A drone's motor controller loses 50 W and has to shed it through the belly. The cover it sits on is yours. Origin: the cover's middle, y across the aircraft.

- **Inside:** the controller's base, 36 x 74 mm, centred at y = 14, with M3 screws at y = 56 and -28.
- **Outside:** a finned heat sink, 46 x 92 mm, also centred at y = 14, which those screws pull up.
- **Switch:** a snap-in rocker at y = -45. It needs a cut-out of 19.2 mm along x by 22 mm, and its barbs grip a 1 mm panel.
- **Frame:** M3 inserts at y = ±69.5. A foam seal, 4 mm wide, runs round an opening of 38 x 122 mm.

The belly's opening leaves room for 48.8 x 148.6 mm. Expect rain and 40 C air. Crews handle the cover in service. 60 a year.

The cover is a heat path first and a lid second, so it is aluminium sheet. The switch's barbs set the thickness at 1 mm. Through the controller's base that costs 50 W x 0.001 m / (138 W/mK x 0.00266 m²), about 0.14 K, which is nothing.

Both contact faces stay bare for heat paste, and the rest is painted. With the heat sink screwed on, the middle is stiff, so the thin sheet only has to press the seal near its ends.

I cut 5052 with the laser to 48 x 148 mm with 6 mm corners. That reaches 5 mm past the opening on the long sides, enough for the seal, and 13 mm at the ends, where the two cover screws sit outside the foam. Their holes are 3.8 mm, to allow for the frame's tolerance. The controller's are 3.4 mm.

The switch's cut-out leaves about 4 mm of metal to the nearest screw hole. The rim is chamfered 0.3 mm on both faces, so that it does not cut fingers and the paint holds on the edge.

CAD program (CadQuery, mm):

```python
"""Controller cover. The motor controller is screwed through it to the heat plate; there it is bare, with heat paste on both faces.

The cover's middle is at x = 74, y = 0 here; z = 0 is its outer face, and z points into the aircraft.
"""

import cadquery as cq

SIDES = (-1, 1)
HATCH_T = 1
HATCH_R = 6
HATCH_HOLE = 3.8
EDGE_BREAK = 0.3
CLEAR_M3 = 3.4
BAY_HALF_HATCH = 74
BAY_SCREW_Y = 69.5
CONTROLLER_OPEN = (55, 93)
BAY_LEDGE = 5
CONTROLLER_SCREWS = [(74, side * BAY_SCREW_Y) for side in SIDES]
SWITCH_AT = (74, -45)
SWITCH_CUT = (19.2, 22)
ESC_AT = (sum(CONTROLLER_OPEN) / 2, 14)
ESC_EAR_Y = 42


def mid(pair):
    return (pair[0] + pair[1]) / 2


def span(pair):
    return pair[1] - pair[0]


ESC_SCREWS = [(ESC_AT[0], ESC_AT[1] + side * ESC_EAR_Y) for side in SIDES]


cover = (
    cq.Workplane("XY")
    .moveTo(mid(CONTROLLER_OPEN), 0)
    .rect(span(CONTROLLER_OPEN) + 2 * BAY_LEDGE, 2 * BAY_HALF_HATCH)
    .extrude(HATCH_T)
    .edges("|Z")
    .fillet(HATCH_R)
    .faces("|Z")
    .edges()
    .chamfer(EDGE_BREAK)
)
cover = cover.pushPoints(CONTROLLER_SCREWS).circle(HATCH_HOLE / 2).cutBlind(HATCH_T)
cover = cover.pushPoints(ESC_SCREWS).circle(CLEAR_M3 / 2).cutBlind(HATCH_T)
cover = cover.pushPoints([SWITCH_AT]).rect(*SWITCH_CUT).cutBlind(HATCH_T)

result = cover
```
